Two of these, 20 mm apart, hold and shield the camera in the nose of a small racing quadcopter. One drawing should serve both sides; that makes 600 a year.

Datum: x from the midpoint of the motors, positive to the tail; z from the top of the bottom plate.
- Bottom plate, 3.0 mm thick: a slot from x -58.0 to -50.7, 1.8 mm wide. The plate must bear on the slot's front end.
- Top plate and a second plate on it fill z 16 to 19. The second one pushes forward with its edge at x -41.4 and must seat this part firmly. Both slide in from behind.
- Three M2 cross posts at (-60.4, 29.8), (-40.4, 23.6) and (-72.1, 6.9).
- Camera pivot, an M2 screw, at (-60.5, 13.1); it clamps the camera by friction.

A 50 g stop loads each plate with 2 N from the camera. It is a crash spare, so cheap.

Everything this part does lies in one plane, so it is routed from 1.5 mm phenolic laminate. With no features on its faces, the same piece serves left and right.

A tab 7.0 mm long and 2.8 mm deep drops into the slot and stays inside the 3.0 mm plate. Its section of 10.5 mm² makes the camera's 2 N trivial, so handling and crashes set the size.

At the rear a jaw opens to the tail. It is 3.3 mm high for two plates of 1.5 mm, and its back at x -41.4 takes the forward push. The tab then bears on the front of its slot and the fore-and-aft play is gone. A lip of about 2.2 mm closes the jaw below.

Square edges must seat at the tab's roots and in the jaw's upper corner, so those corners have reliefs of 0.6 mm radius, cut with a fine cutter. Posts and pivot get 2.2 mm holes. A three-sided window lightens the upper part.

The model, in OpenSCAD:

```openscad
// Side plate. Drawn flat, with the height above the ground as y: the top of the bottom plate, z = 0 in the brief, lies at y = 5.3.
// Its rear jaw takes the top plate and the second plate on it, the lock plate.

$fn = 96;

M2_CLEAR = 2.2;
BUTTON_H = 1.1;
GUARD_FLOOR = 1.2;
BOTTOM_T = 3.0;
PLATE_T = 1.5;
STANDOFF_L = 16.0;
BELLY = BUTTON_H + GUARD_FLOOR;  // underside of the bottom plate; the craft stands on its guards' screws
DECK = BELLY + BOTTOM_T;
CEILING = DECK + STANDOFF_L;
ROOF = CEILING + PLATE_T;
LOCK_TOP = ROOF + PLATE_T;
FINE_RELIEF_R = 0.6;
CROSS_POSTS = [[-60.4, 35.1], [-40.4, 28.9], [-72.1, 12.2]];
TAB_X = -54.5;
TAB_L = 7.0;
TAB_H = BOTTOM_T - 0.2;
PLATE_PLAY = 0.3;
JAW_X = -41.4;
CAMERA_TILT = 22;
LENS_FACE = [-69.7, 26.4];
PIVOT_BACK = 11.5;
PIVOT_DOWN = 4.0;

function polar(r, angle, centre = [0, 0]) = centre + r * [cos(angle), sin(angle)];

function unit(v) = v / norm(v);

// Points of the arc of radius r that rounds corner p between its neighbours a and b
function rounded(a, p, b, r) =
    r == 0 ? [p] :
    let (
        u = unit(a - p),
        v = unit(b - p),
        half = acos(u * v) / 2,
        centre = p + unit(u + v) * r / sin(half),
        from = p + u * r / tan(half) - centre,
        start = atan2(from[1], from[0]),
        turn = sign(cross(v, u)) * (180 - 2 * half),
        steps = max(1, ceil($fn * abs(turn) / 360))
    )
    [for (i = [0:steps]) polar(r, start + turn * i / steps, centre)];

// A face inside corners [x, y, radius]
module outline(corners) {
    n = len(corners);
    xy = [for (c = corners) [c[0], c[1]]];
    polygon([
        for (i = [0:n - 1])
            each rounded(xy[(i + n - 1) % n], xy[i], xy[(i + 1) % n], corners[i][2])
    ]);
}

PIVOT = polar(PIVOT_DOWN, -90 - CAMERA_TILT, polar(PIVOT_BACK, -CAMERA_TILT, LENS_FACE));

jaw_low = CEILING - PLATE_PLAY / 2;
jaw_high = LOCK_TOP + PLATE_PLAY / 2;
back = -37.0;
edge = [
    [-67.0, DECK, 1], [-75.7, 11.3, 3], [-67.2, 31.4, 14], [-62.0, 38.4, 4], [back, 30.9, 2], [back, jaw_high, 0.5],
    [JAW_X, jaw_high, 0], [JAW_X, jaw_low, FINE_RELIEF_R], [back - 1, jaw_low, 0.5],
    [back - 1, CEILING - 2.4, 1], [-47.0, CEILING - 2.4, 4], [-48.5, DECK, 0.5],
    [TAB_X + TAB_L / 2, DECK, 0], [TAB_X + TAB_L / 2, DECK - TAB_H, 0.5],
    [TAB_X - TAB_L / 2, DECK - TAB_H, 0.5], [TAB_X - TAB_L / 2, DECK, 0],
    [-60.5, DECK, 0.5], [-60.5, 15.3, 1.5], [-65.3, 15.3, 1.5], [-65.0, DECK, 0.3]
];

linear_extrude(PLATE_T)
    difference() {
        outline(edge);
        outline([[-62.0, 26.3, 1.2], [-61.0, 31.5, 1.6], [-45.5, 26.2, 0.8]]);

        // Reliefs at the tab's roots and in the jaw
        for (p = [
            [TAB_X - TAB_L / 2 - 0.55, DECK + 0.1],
            [TAB_X + TAB_L / 2 + 0.55, DECK + 0.1],
            [JAW_X + 0.4, jaw_high - 0.4]
        ])
            translate(p) circle(FINE_RELIEF_R);

        for (p = [each CROSS_POSTS, PIVOT])
            translate(p) circle(M2_CLEAR / 2);
    }
```
